Each rear arm of a small quadcopter is a hollow beam in two halves, and this is the lower half: it closes the channel for the motor and lamp wires and shares the bending from 7.9 N of thrust at the motor, 195 mm from the root. Along the arm from the root, and up from the deck it stands on, the joint with the upper half lies at 8.8 mm up to station 26, then climbs to 45.5 at station 174; its outline is 20 mm wide at the root, 22 at station 52 and 17 at 174, and ends in a circle 37 mm across round the motor axis. Two 2.2 mm screws rise from the deck at stations 4 and 16; three motor screws with 4.5 mm heads are driven from below on a 16 mm circle, one of them toward the root, and a 7 mm lamp looks down 11 mm beyond the axis. It flies in rain; 6,000 a year.

Bonded to the upper half, this trough makes a closed box, far stiffer than either half alone. Glass-filled PA6 gives that stiffness at low weight, and at 6,000 a year it is moulded. The wall is 1.4 mm. Near the root the finished box is about 21 × 16 mm, where the thrust causes only some 3 MPa, so a thicker wall would just add weight.

At the root, two bosses 5.2 mm across reach the deck, while the skin stays 0.8 mm above it. The arm thus rests on two defined spots, in line with its screws.

Under the motor the trough widens to a round pod 10 mm deep. Three 5 mm holes let the screw heads and the key pass to the motor's seat in the upper half, and afterwards let rain out. The lamp's 7.1 mm hole keeps nearly 4 mm of floor to its neighbours.

The part in CadQuery (millimetres):

```python
"""Rear arm cover. x runs along the arm from its root; z is up, and the top of the deck lies at z = 59.5, not at 0."""

import math
import cadquery as cq

SKIN = 1.4
DECK_Z = 57
DECK_T = 2.5
DECK_TOP = DECK_Z + DECK_T
ARM_ROOT_Z, ARM_KNEE, ARM_SCREWS = 68.3, 26, (4, 16)
POD_R, POD_UP, POD_DOWN, POD_LAMP = 18.5, 9, 10, 11
MOTOR_PCD = 16

length, seat = 195, 114  # length, height of the motor's seat
mid, end = seat - POD_UP, length - POD_R - 2


def half_section(x, half, high, mid, n):
    """Half of a superellipse across X, closed along its widest line; high < 0 gives the lower half. It leans in for draft."""
    lean = 0.03 * abs(high)
    turns = [k * math.pi / 200 for k in range(201)]
    rise = [abs(math.sin(t)) ** (2 / n) if 0 < k < 200 else 0 for k, t in enumerate(turns)]
    fine = [
        cq.Vector(x, (half - lean * r) * math.copysign(abs(math.cos(t)) ** (2 / n), math.cos(t)), mid + high * r)
        for t, r in zip(turns, rise)
    ]
    run = [0]
    for a, b in zip(fine, fine[1:]):
        run.append(run[-1] + (b - a).Length)
    points = [fine[0]]
    for k in range(1, 12):
        s = run[-1] * k / 12
        i = max(j for j, r in enumerate(run) if r <= s)
        points.append(fine[i] + (fine[i + 1] - fine[i]) * ((s - run[i]) / (run[i + 1] - run[i])))
    points.append(fine[-1])
    ways = [cq.Vector(0, -lean, way * high).normalized() * (run[-1] / 12) for way in (1, -1)]
    curve = cq.Edge.makeSpline(points, tangents=ways, parameters=list(range(13)), scale=False)
    return cq.Wire.assembleEdges([curve, cq.Edge.makeLine(fine[-1], fine[0])])


def arm_rows():
    """Place along the arm, half width, half height, height of the parting, fullness."""
    knee_rise = ARM_ROOT_Z + (mid - ARM_ROOT_Z) * (52 - ARM_KNEE) / (end - ARM_KNEE)
    return [
        (0, 10, 8, ARM_ROOT_Z, 3.6),
        (ARM_KNEE, 10.4, 8, ARM_ROOT_Z, 3.6),
        (52, 11, 10.5, knee_rise, 2.8),
        (end, 8.5, 8, mid, 2.5),
        (length - 8, 8.5, 7, mid, 2.5),
    ]


def arm_body(inset):
    """The lower half of an arm with its motor pod; with an inset, the room in it."""
    floor = POD_DOWN - inset
    outline = (
        cq.Sketch()
        .polygon([
            (0, 0),
            (POD_R - inset, 0),
            (POD_R - 0.8 - inset, -5),
            (POD_R - 4 - inset, -floor),
            (0, -floor),
            (0, 0),
        ])
        .vertices("not (<X or >Y)")
        .fillet(4 - inset / 2)
        .reset()
    )
    pod = (
        cq.Workplane("XZ", origin=(length, 0, mid))
        .placeSketch(outline)
        .revolve(360, (0, 0, 0), (0, 1, 0))
    )
    sections = [half_section(x, w - inset, -(h - inset), z, n) for x, w, h, z, n in arm_rows()]
    return cq.Workplane(obj=cq.Solid.makeLoft(sections, True)).union(pod)


screws = [(s, 0) for s in ARM_SCREWS]

# Round bosses on the deck, drafted by 2 degrees
peg = cq.Solid.makeCone(5.2 / 2, 5.2 / 2 + 2.6 * math.tan(math.radians(2)), 2.6)
pegs = (
    cq.Workplane("XY", origin=(0, 0, DECK_TOP))
    .pushPoints(screws)
    .eachpoint(lambda loc: peg.moved(loc), combine=False)
)

screw_holes = (
    cq.Workplane("XY", origin=(0, 0, ARM_ROOT_Z))
    .pushPoints(screws)
    .circle(2.5 / 2)
    .extrude(-12)
)

pod_floor = cq.Workplane("XY", origin=(length, 0, mid - 5))
lamp_hole = pod_floor.center(POD_LAMP, 0).circle(7.1 / 2).extrude(-6)
# the motor's screws pass here, and the pod drains
motor_holes = (
    cq.Workplane("XY", origin=(length, 0, mid - 5))
    .polarArray(MOTOR_PCD / 2, 60, 360, 3)
    .circle(5 / 2)
    .extrude(-6)
)

result = (
    arm_body(0)
    .union(pegs)
    .cut(arm_body(SKIN))
    .cut(screw_holes)
    .cut(lamp_hole)
    .cut(motor_holes)
)
```
